The arm of a toy robot is posed by hand and must stay where it is put, yet click on when a child forces it. This spring works on a notched wheel at the shoulder.

- Wheel: 36 notches, 9.55 mm from the shoulder's axis at the root and about 9.97 at the crest, flanks near 27°, 6.95 mm wide, of acetal. Its bearings leave it 0.1 mm of play to each side.
- Seats: two ledges 12.3 mm from the axis, with 21.4 mm clear between them. Their slot is 24.4 mm long and 5.3 mm wide, and the part is laid in from the open side.
- Click torque: about 0.05 N m, the same both ways, with no play at rest.
- Indoors, 200,000 a year.

A straight leaf resting on both ledges is the simplest spring that fits: 24 × 5 × 1.2 mm, with a nose in the middle. Acetal bends far without yielding, and a two-plate mould forms leaf and nose in one piece. On a wheel of the same acetal it would squeak and wear when dry, so the notches must be greased at assembly.

Over the 21.4 mm span the stiffness is 48 × 2,800 × 0.72 / 21.4³ = 10 N/mm. The nose is long enough to be pressed back 0.37 mm when seated, but the wheel gives way by the 0.1 mm of its bearings. That leaves 0.27 mm, and 2.7 N removes the play of nose and bearings. Climbing a crest adds about 0.39 mm, which makes 6.5 N. On a 27° flank at 10 mm radius, that gives 0.03 N m without friction and 0.042 with that of the greased notches. The nose also presses the wheel's 12 mm journal into its bearings with 7.7 N, whose friction adds 7.7 × 0.2 × 6 = 9 N mm, so the arm clicks at about 0.05 N m.

The leaf itself must not slide endways: it is 0.4 mm shorter than its slot, which with plain ends would let the arm swing 2.3° once about 0.5 N of friction is overcome. So each end has a small pointed pip, 24.5 mm over both, that crushes by 0.05 mm as the leaf is laid in. At 1 mm wide, its flattened point bears 0.1 × 1 × 65 = 6.5 N, more than the 4.2 N with which a click pushes the leaf along. Pips right across the leaf would press with 32 N, close to the 34 N that buckles it. The mould parts through the pips. Leaf and slot may together be 0.1 mm out before play returns, so both are to be measured on the first mouldings.

The leaf's stress at the crest is 6.5 × 21.4 / 4 / 1.2 = 29 MPa, a little under half of acetal's yield. The nose has a 0.3 mm radius and is symmetrical, so both directions feel alike. Constant preload will relax in time; click life is to be tested.

The model, in CadQuery:

```python
"""Detent pawl. A leaf along X whose round nose, toward -Y, is drawn into the flanks of the notch by its preload: 10 N/mm, for a click of 0.05 N m.

Y = 0 is the leaf's face toward the wheel, 11.1 from the shoulder's axis, which runs along Z."""

import math
import cadquery as cq

DETENT_R = 10
DETENT_NOTCHES = 36
DETENT_DEPTH = 0.45
PAWL = (24, 5, 1.2)
PAWL_Z = 11.1
PAWL_PRELOAD = 0.37
NOSE_R = 0.3
NOSE_ANGLE = 35
PIP_SPAN, PIP_W = 24.5, 1  # over the points of both pips, for a slot of 24.4


def tan(angle):
    return math.tan(math.radians(angle))


length, width, thick = PAWL
flank = math.atan(DETENT_DEPTH / (math.pi * DETENT_R / DETENT_NOTCHES))
seated = DETENT_R - DETENT_DEPTH + NOSE_R / math.cos(flank)
nose = PAWL_Z - seated + PAWL_PRELOAD + NOSE_R / math.sin(math.radians(NOSE_ANGLE))
root = nose * tan(NOSE_ANGLE)
tip, middle = PIP_SPAN / 2, thick / 2

pawl = (
    cq.Workplane("XY")
    .polyline([(-length / 2, 0), (-root, 0), (0, -nose), (root, 0), (length / 2, 0), (length / 2, thick), (-length / 2, thick)])
    .close()
    .extrude(width / 2, both=True)
)
pawl = pawl.edges("|Z and <Y").fillet(NOSE_R)
pawl = (
    pawl.edges("|Z")
    .edges(cq.selectors.BoxSelector((-root - 0.1, -0.1, -width), (root + 0.1, 0.1, width)))
    .fillet(0.5)
)

# A bar inside the leaf, whose pointed ends stand out as the pips that crush in the slot
pips = (
    cq.Workplane("XY")
    .polyline([(-tip, middle), (0.5 - tip, middle - 0.5), (tip - 0.5, middle - 0.5), (tip, middle), (tip - 0.5, middle + 0.5), (0.5 - tip, middle + 0.5)])
    .close()
    .extrude(PIP_W / 2, both=True)
)

result = pawl.union(pips)
```
